- Hand crank arm that winds a robot's body down into its case: 12.5 turns, a few times a month.
- It is fixed to a 10 mm hexagon bar, which plugs into the case's rear.
- The handle is a revolving grip, 18 mm across, with an M6 stud 10 mm long.
- Winding takes about 2 N m; a limiter in the case slips at 3 N m. The user's hand force must stay under 30 N even then.
- Buttons on the panel leave a free circle of 165 mm radius round the shaft.
- Between uses it lies inside the case, so it should be slim and light.
- Two a year.

The limiter's 3 N m at 30 N asks for at least 100 mm of radius. I take 120 mm: 25 N when it slips and about 17 N in normal winding. With the grip it sweeps 129 mm, inside the free circle.

The arm is milled from 12 mm 6061 plate. It is 14 mm wide, with a 28 mm hub and an 18 mm eye blended in by 20 mm radii. At the hub's edge 25 N gives 2,650 N mm on 392 mm³, or 7 MPa, so the slim section has ample reserve against rough handling.

A broached hexagon, 10.1 mm across flats, carries the torque. An M5 set screw through the hub only keeps the bar from sliding out. The eye is tapped M6 right through, so the 10 mm stud has full thread in the 12 mm plate.

CAD program (CadQuery, mm):

```python
"""Winding crank."""

import math

import cadquery as cq

DRIVE_HEX = 10
HEX_PLAY = 0.1
CRANK_R = 120
CRANK_T = 12
CRANK_W = 14
CRANK_HUB = 28


def link(length, first, second, width, blend, thickness):
    """Two eyes, joined by a bar that blends into them."""
    return (
        cq.Workplane("XY")
        .circle(first / 2)
        .extrude(thickness)
        .union(cq.Workplane("XY").center(length, 0).circle(second / 2).extrude(thickness))
        .union(cq.Workplane("XY").box(length, width, thickness, centered=(False, True, False)))
        .edges("|Z")
        .filter(lambda e: abs(abs(e.Center().y) - width / 2) < 1e-3)
        .fillet(blend)
    )


def hexagon_hole(length):
    """Broached for the crank's spindle."""
    across_corners = (DRIVE_HEX + HEX_PLAY) / math.cos(math.pi / 6)
    return cq.Workplane("XY").polygon(6, across_corners).extrude(length)


# lead-in of 1 mm at 45 degrees around the spindle hole
lead_r = (DRIVE_HEX + HEX_PLAY) / 2 + 1
lead = cq.Workplane(
    obj=cq.Solid.makeCone(lead_r, 0, lead_r, cq.Vector(0, 0, CRANK_T), cq.Vector(0, 0, -1))
)

# cross hole from the rim of the hub into the spindle hole
cross_hole = (
    cq.Workplane("XZ", origin=(0, CRANK_HUB / 2, CRANK_T / 2))
    .circle(5 / 2)
    .extrude(CRANK_HUB / 2)
)

result = (
    link(CRANK_R, CRANK_HUB, 18, CRANK_W, 20, CRANK_T)
    .cut(hexagon_hole(CRANK_T))
    .cut(lead)
    .cut(cross_hole)
    .faces(">Z")
    .workplane(origin=(CRANK_R, 0, CRANK_T))
    .hole(6)
)
```
